In a robot's joint drive, this part holds the motor and ties it to the gear. Positions are from the rear face of the gear's cover, positive to the rear.

- Gear cover: Ø110 outside, with a Ø51.5 bore 3 mm deep. The bore opens into the gear, where Ø62 is free round the rotor shaft as far as -24. The gear must run true to the rotor within about 0.01 mm.
- Twelve M4 screws on Ø102 pass through gear and casing into the robot's link, whose ledge has a Ø94 opening.
- Front rotor bearing: 35 x 47 x 7, from -4 to +3, held in both directions.
- Stator: Ø76, its core from 9.5 to 37.5, with windings 4 mm longer at each end; 2.7 N·m peak.
- Rear: an end plate with a Ø76 pilot, and four M3 posts on Ø82.
- A sensor lead in a 3 mm sleeve passes at radius 45.7.
- Gear and motor must hold together on the bench before they go into a link.
- 4,000 a year.

Everything here is concentric, so the casing is turned from 6061-T6 and then drilled.

- A nose of Ø51.49 enters the gear's cover with 0.01 mm of play. The Ø47 bearing seat lies inside it and is bored from the same side, so both can be cut in one chucking and gear and rotor share an axis.
- The bearing stops against a shoulder at the rear. A groove ahead of it takes a snap ring.
- The flange is 5 mm thick and is clamped between gear and link by the twelve M4 screws. Two M3 threads on the same circle hold the gear on the bench.
- The stator is bonded into the Ø76 bore. The peak torque puts only 71 N on 6,685 mm² of bond, about 0.01 MPa.
- The barrel is Ø88. Its 6 mm wall leaves 1.5 mm on each side of the M3 threads for the posts, and it passes the link's Ø94 opening.

The part in build123d (millimetres):

```python
"""Large motor casing, drawn along z, which points to the rear; the rear face of the gear's cover is at z = 45."""

import math
from collections import namedtuple
from types import SimpleNamespace
from build123d import *

SEAM = 1  # gap between two links
BOARD_T = 1.6
PLATE_FACE = -SEAM
PILOT = 3
CLIP_GROOVE = 1.3
BEARING_W = 7
SPACER = 6
END_RIM = 3
CLIP_DEPTH = 0.6
RING_T = 1
ENCODER_GAP = 0.4
MOTOR_HUB_SLIDE = 0.6
LARGE = SimpleNamespace(  # J1 and J3: size 25 hat gear of 100:1, flexspline held and circular spline driven; 76 mm motor
    name="Large", gear="Large", large=True, size=25, ratio=101, gear_d=110, mount_pcd=102, out_d=85, out_pcd=77, screw=4, mount_d=4, mount_screw=40, spline_d=64, pilot_d=50,
    bore=29, journal=35, bearing="6807", bearing_d=47, tube_d=26, tube_bearing="F6705", tube_flange=(34, 1), tail_d=32, output_ring=(29, 45), motor_track=26,
    stator_d=76, magnet_d=46, stack=28, winding=4, casing_d=88, throat_d=94,
    post_pcd=82, post=3, post_length=40, lead_d=6.5, brake_d=72, brake_pcd=64, brake_length=19, brake_screw=20, board_d=90, plug_r=35, tab_y=3.2,
    spline_back=18, ring_front=19, ring_back=38, flex_back=41, sensor_back=45, seat=50, ledge=16, casing_end=92,
    motor="2.0 Nm at 12 A, 2.7 Nm peak", brake="2.5 Nm, 8 W",
    grams=dict(outer=520, inner=330, spline=250, flex=150, cam=190, sensor=130, stator=730, magnet=140, brake=400, disc=60))
SMALL = SimpleNamespace(  # J4 to J6: size 17 hat gear, likewise; 50 mm motor
    name="Small", gear="Small", large=False, size=17, ratio=101, gear_d=80, mount_pcd=74, out_d=60, out_pcd=54, screw=3, mount_d=3, mount_screw=30, spline_d=44, pilot_d=36,
    bore=19, journal=25, bearing="6805", bearing_d=37, tube_d=18, tube_bearing="F6703", tube_flange=(24.5, 0.8), tail_d=23, output_ring=(15, 30), motor_track=18.5,
    stator_d=50, magnet_d=33, stack=13, winding=4, casing_d=61, throat_d=68,
    post_pcd=55.5, post=2.5, post_length=35, lead_d=4.5, brake_d=49, brake_pcd=42, brake_length=14, brake_screw=16, board_d=66, plug_r=26.5, tab_y=2.6,
    spline_back=15, ring_front=16.5, ring_back=29, flex_back=31.5, sensor_back=35, seat=39, ledge=13, casing_end=67,
    motor="0.26 Nm at 2.3 A, 0.35 Nm peak", brake="0.4 Nm, 5 W",
    grams=dict(outer=220, inner=130, spline=100, flex=70, cam=70, sensor=60, stator=150, magnet=35, brake=130, disc=20))
HEAVY = SimpleNamespace(**vars(LARGE) | dict(  # size 32 cup gear of 160:1, circular spline held; a shorter 76 mm motor
    gear="Heavy", size=32, ratio=-160, mount_pcd=100, mount_d=5, mount_screw=45, out_d=87, spline_d=82, pilot_d=68, stack=21, throat_d=91,
    post_length=35, brake_length=14, brake_screw=16, ring_front=4, ring_back=17, spline_front=48, spline_back=62, sensor_back=62, seat=67, ledge=15, casing_end=102,
    motor="1.5 Nm at 12 A, 2.0 Nm peak", brake="1.6 Nm, 8 W",  # the brake holds 1.65 times J2's greatest load
    grams=dict(outer=180, inner=150, spline=440, flex=75, cam=300, sensor=15, stator=570, magnet=105, brake=300, disc=60)))
HEAVY.face, HEAVY.nose, HEAVY.cam_back, HEAVY.tube_front = -15, 29, 50, -2  # nose: how far the rotor shaft's front end is set back
for _u in (LARGE, SMALL):
    _u.face, _u.nose, _u.cam_back, _u.tube_front, _u.roller = PLATE_FACE, 0, _u.spline_back + 3, PLATE_FACE - PILOT, _u.screw
for _u in (LARGE, SMALL, HEAVY):
    _u.front_bearing = _u.seat - 2 - BEARING_W
    _u.stack_front = _u.seat + 0.5 + _u.winding
    _u.rear_bearing = _u.casing_end - 4
    _u.end_back = _u.casing_end + 6
    _u.brake_back = _u.end_back + _u.brake_length
    _u.tail, _u.shaft_end = _u.brake_back - 4, _u.brake_back + 4.5
    _u.tube_seat = _u.shaft_end + MOTOR_HUB_SLIDE
    _u.board = _u.casing_end + END_RIM + _u.post_length
    _u.output_ring_z, _u.motor_ring_z = (_u.board - chip - ENCODER_GAP - RING_T for chip in (0.9, 1.1))
    _u.bridge = _u.board + BOARD_T + SPACER
    _u.drive_d, _u.nose_d, _u.spigot_d = _u.journal - 1, _u.journal - 3, _u.bearing_d + 4.5
SIGNAL_LEADS = 292
SENSOR_LEAD_D = 3
SLOT_PLAY = 0.5  # where a spigot or another pin centres a piece, its dowel lies in a slot that is so much longer than wide
CLEARANCE = {2: 2.4, 2.5: 2.9, 3: 3.4, 4: 4.5, 5: 5.5, 6: 6.6, 8: 9, 10: 11}
PITCH = {2: 0.4, 2.5: 0.45, 3: 0.5, 4: 0.7, 5: 0.8, 6: 1, 8: 1.25, 10: 1.5}
COUNTERSINK = {4.5: 9.2, 6.6: 14.8}


def polar(r, angle):
    return r * math.cos(math.radians(angle)), r * math.sin(math.radians(angle))


def circle_of(count, pcd, start=0.0):
    return [polar(pcd / 2, start + 360 * k / count) for k in range(count)]


def outline(corners):
    """A sketch through corners (x, y), or (x, y, radius) where they are rounded."""
    with BuildSketch() as sketch:
        Polygon(*[c[:2] for c in corners], align=None)
        for x, y, *radius in corners:
            if radius:
                fillet(sketch.vertices().sort_by_distance((x, y, 0))[0], radius[0])
    return sketch.sketch.face()


def turned(corners, at=Location()):
    """A half section (r, z) revolved about the z axis of at."""
    return at * Solid.revolve(Plane.XZ * outline(corners), 360, Axis.Z)


def ring(inner_d, outer_d, z0, z1, at=Location()):
    return turned([(inner_d / 2, z0), (outer_d / 2, z0), (outer_d / 2, z1), (inner_d / 2, z1)], at)


def prism(face, z0, z1, at=Location()):
    return at * Solid.extrude(Pos(0, 0, z0) * face, (0, 0, z1 - z0))


def chamfered(corners):
    """A lathe profile: corners (r, z), or (r, z, size) where they are chamfered."""
    points = []
    for k, (r, z, *size) in enumerate(corners):
        for other in (corners[k - 1], corners[(k + 1) % len(corners)]) if size else ():
            share = size[0] / math.dist((r, z), other[:2])
            points.append((r + (other[0] - r) * share, z + (other[1] - z) * share))
        points += [] if size else [(r, z)]
    return points


Holes = namedtuple("Holes", "name kind d points z0 z1 at", defaults=[Location()])


def drilled_size(holes):
    """Diameter and full-diameter depth of the drill that goes first."""
    depth = abs(holes.z1 - holes.z0)
    if holes.kind.startswith("tap"):
        return round(holes.d - PITCH[holes.d], 2), depth + (3 * PITCH[holes.d] if holes.kind == "tap" else 0)
    if holes.kind.startswith("ream"):
        return holes.d - 0.2, depth + (1 if holes.kind == "ream" else 0)
    return holes.d, depth


def slot_sketch(width, x, y):
    with BuildSketch() as slot, Locations((x, y)):
        SlotCenterToCenter(SLOT_PLAY, width, math.degrees(math.atan2(y, x)))
    return slot.sketch.face()


def drill(*sets):
    """Cuts sets of holes into the part that is being built."""
    tools = []
    for holes in sets:
        way, r = math.copysign(1, holes.z1 - holes.z0), holes.d / 2
        if holes.kind.startswith("slot"):
            tools += [prism(slot_sketch(holes.d, *p), holes.z0 - way, holes.z1, holes.at) for p in holes.points]
            continue
        profile = [(0, holes.z0 - way), (r, holes.z0 - way), (r, holes.z1), (0, holes.z1)]
        if holes.kind in ("tap", "ream"):
            d, depth = drilled_size(holes)
            floor = holes.z0 + way * depth
            profile[3:] = [(d / 2, holes.z1), (d / 2, floor), (0, floor + way * d / 2 * math.tan(math.radians(20)))]
        if holes.kind == "countersink":
            profile[1:2] = [(COUNTERSINK[holes.d] / 2 + 1, holes.z0 - way), (r, holes.z0 + way * (COUNTERSINK[holes.d] / 2 - r))]
        tool = turned(profile)
        tools += [holes.at * Pos(x, y) * tool for x, y in holes.points]
    if tools:
        add(tools, mode=Mode.SUBTRACT)


def cut(*tools):
    for tool in tools:
        add(tool, mode=Mode.SUBTRACT)


def mount_points(u):
    return circle_of(12, u.mount_pcd, 15)


def post_points(u):
    return circle_of(4, u.post_pcd, 45)


def keeper_points(u):
    """Two screws hold gear and motor together on the bench."""
    return circle_of(2, u.mount_pcd)


def sensor_lead(u):
    return polar(u.casing_d / 2 + 1.7, SIGNAL_LEADS + 8)


def casing_profile(u):
    """The nose is a hat gear's pilot, and a ring round it the cup gear's, with 0.01 of play; inside it the front bearing is held between a shoulder and a snap ring."""
    nose, seat_r, spigot, back = u.front_bearing - 3, u.bearing_d / 2, u.spigot_d / 2 - 0.005, u.front_bearing + BEARING_W
    pilot, step = GEAR_RECESS_D / 2 - 0.005, u.sensor_back - GEAR_RECESS
    face = [(spigot, step), (pilot, step, 0.3), (pilot, u.sensor_back)] if u is HEAVY else [(spigot, u.sensor_back)]
    return chamfered([
        (seat_r, nose, 0.4), (spigot, nose, 0.5), *face, (u.gear_d / 2 - 0.08, u.sensor_back, 0.3),
        (u.gear_d / 2 - 0.08, u.seat, 0.5), (u.casing_d / 2, u.seat), (u.casing_d / 2, u.casing_end, 0.3),
        (u.stator_d / 2, u.casing_end, 0.4), (u.stator_d / 2, u.stack_front), (u.stator_d / 2 - 1, u.stack_front),
        (u.stator_d / 2 - 1, u.seat - 0.5), (seat_r - 1.7, u.seat - 0.5), (seat_r - 1.7, back), (seat_r, back)])


def casing_holes(u):
    """Those drilled from the flange, and those from the open end."""
    back = [Holes("board posts", "tap", u.post, post_points(u), u.casing_end, u.casing_end - 7)]
    if u is HEAVY:
        return flange_holes(u, u.sensor_back, u.seat), back + [Holes("keepers' heads", "sink", 6, keeper_points(u), u.seat, KEEPER_SEAT)]
    return [flange_holes(u, u.sensor_back, u.seat)[0], Holes("keeper screws", "tap through", 3, keeper_points(u), u.sensor_back, u.seat),
            Holes("torque sensor lead", "drill", SENSOR_LEAD_D, [sensor_lead(u)], u.sensor_back, u.seat)], back


def flange_holes(u, z0, z1):
    return [Holes("mounting screws", "drill", CLEARANCE[u.mount_d], mount_points(u), z0, z1), Holes("keepers", "drill", CLEARANCE[3], keeper_points(u), z0, z1)]


GEAR_RECESS_D = 87
GEAR_RECESS = 1.5
KEEPER_SEAT = HEAVY.seat - 3.3
u = LARGE

with BuildPart() as casing:
    revolve(Plane.XZ * outline(casing_profile(u)), Axis.Z)
    cut(ring(0, u.bearing_d + 2 * CLIP_DEPTH, u.front_bearing - CLIP_GROOVE, u.front_bearing))
    if u is HEAVY:  # room for the wave generator's ball cage
        cut(ring(u.spigot_d + 0.4, GEAR_RECESS_D - 4, u.sensor_back - GEAR_RECESS, u.sensor_back))
    drill(*sum(casing_holes(u), []))

result = casing.part
```
